Two doors, left and right, cover the head of a wire bonder and open for service. This is the right one. Datum: the vertical hinge axis at the rear centre, at the lower hinge.

- Hinges: at heights 0 and 265. Knuckles 18 mm high pass through the rear wall; flat leaves are glued inside it.
- Front cover: its edge is 292.5 mm forward, 103 mm from the middle, its top at height 293, with a 6 mm edge radius. The door continues its shape.
- A 20 mm post, 110 mm forward on the middle plane, rises through the roof between both doors.
- A steel disc, 1 mm thick, is glued to the door's side; it meets a magnet 99 mm from the middle.
- The shut door's side presses the plunger of an interlock switch, 100 mm from the middle, 242 mm forward, at height 232. The switch cuts the servo motor and the spark when the door opens.
- Above, a shelf hangs down to 303. At the front, nothing may hang below 0, since the work passes there.
- Opens 187°. Flame-retardant, painted. 200 a year.

The door is a large, light shell with a side, a roof and a rear wall. At 200 a year an injection mould of this size doesn't pay, so it is vacuum-formed from flame-retardant ABS, trimmed and painted.

The wall is 3 mm. That puts the side's inner face 100 mm from the middle, where it presses the switch's plunger, and the steel disc fills the last millimetre to the magnet. The shell stops 1 mm short of the middle plane and of the front cover, which leaves even seams of 2 and 1 mm.

Half of a 24 mm hole in the roof's edge clears the post by 2 mm and opens toward the middle, so the door swings away freely. Two notches, 22 mm high, let the knuckles through.

The lower edge rises toward the front, to 3 mm above the datum, to keep the space over the work open. The roof stays 2 mm under the shelf.

The edge where the roof meets the rear wall has radii of 3 mm inside and 6 mm outside, since a 3 mm sheet can't follow a sharp edge. They are the radii of the roof's side edge, which so runs on round the rear corner. The left door needs the same edge, and the same step in the roof, with its foot 16 mm forward of the hinge axis, so that the two roofs match at the seam.

The part in CadQuery (millimetres):

```python
"""Right door. The brief's datum, the hinge axis at the lower hinge, is at x = 0, y = 400, z = 229 here; forward is -y."""

import math
import cadquery as cq

COVER_WALL = 3
HEAD_X, HEAD_SEAM, HEAD_STEP = 103, 108, (384, 516)
HEAD_REAR = 385  # the rounded rear joins on here, between the roof's step and the curve of the rear corner
HEAD_PLAN = [(-HEAD_X, 100, 8), (0, 10, 148), (HEAD_X, 100, 8), (HEAD_X, 392, 7), (0, 398), (-HEAD_X, 392, 7)]
HEAD_SIDE = [(40, 150), (420, 150), (420, HEAD_STEP[1]), (*HEAD_STEP, 0.5), (HEAD_STEP[0] - 1, 530, 5), (40, 520)]
HEAD_RIM = [(30, 140), (420, 140), (420, 212), (235, 219), (HEAD_SEAM, 232), (66, 247), (30, 247)]
HINGES_Z = (229, 494)
POST_Y = 290
POST_D = 20


def inset(corners, by):
    """The corners (u, v, radius) moved to the left of their path; radii stay concentric."""
    points, moved = [cq.Vector(*c[:2]) for c in corners], []
    for k, corner in enumerate(corners):
        before, after = points[k] - points[k - 1], points[(k + 1) % len(points)] - points[k]
        a, b = (cq.Vector(-v.y, v.x).normalized() for v in (before, after))
        point = points[k] + (a + b) * (by / (1 + a.dot(b)))
        radius = max(corner[2] - math.copysign(1, before.cross(after).z) * by, 0) if corner[2:] else 0
        moved.append((point.x, point.y, radius))
    return moved


def outline(corners):
    """A sketch through corners (u, v, radius)."""
    points = [c[:2] for c in corners]
    sketch = cq.Sketch().polygon(points + points[:1])
    for u, v, radius in corners:
        if radius:
            sketch = sketch.reset().vertices(cq.selectors.NearestToPointSelector((u, v, 0))).fillet(radius)
    return sketch.reset()


def head_rear(wall):
    """The right half up to the height behind the roof's step, its top edge rounded like the roof's side."""
    corner, middle = inset(HEAD_PLAN, wall)[3:5]
    return (
        cq.Workplane("XY", origin=(0, 0, 150 + wall))
        .placeSketch(outline([(0, HEAD_SEAM, 0), (corner[0], HEAD_SEAM, 0), corner, middle]))
        .extrude(HEAD_STEP[1] - 150 - 2 * wall)
        .faces(">Z")
        .edges(">Y")
        .fillet(6 - wall)
    )


def head_body(wall):
    """The head; behind HEAD_REAR only its right half, which is all that this door needs."""
    front = cq.Workplane("XY", origin=(-110, 0, 100)).box(220, HEAD_REAR, 450, centered=False)
    plan = cq.Workplane("XY", origin=(0, 0, 150)).placeSketch(outline(inset(HEAD_PLAN, wall))).extrude(390)
    return (
        cq.Workplane("YZ", origin=(wall - HEAD_X, 0, 0))
        .placeSketch(outline(inset(HEAD_SIDE, wall)))
        .extrude(2 * (HEAD_X - wall))
        .edges()
        .filter(lambda e: e.Center().z > 515 and e.Length() > 250)
        .fillet(6 - wall)
        .intersect(front)
        .intersect(plan)
        .union(head_rear(wall).cut(front))
    )


def hinge_notch(z):
    return cq.Workplane("XY").box(9, 20, 22).edges("|Y").fillet(1.5).translate((0, 400, z))


def make_right_door():
    rim = cq.Workplane("YZ").polyline(HEAD_RIM).close().extrude(110, both=True)
    side = cq.Workplane("XY", origin=(1, HEAD_SEAM + 0.5, 200)).box(
        109, 410 - (HEAD_SEAM + 0.5), 340, centered=False
    )
    post = cq.Workplane("XY", origin=(0, POST_Y, 510)).circle((POST_D + 4) / 2).extrude(30)
    door = head_body(0).cut(head_body(COVER_WALL)).cut(rim).intersect(side).cut(post)
    for z in HINGES_Z:
        door = door.cut(hinge_notch(z))
    return door


result = make_right_door()
```
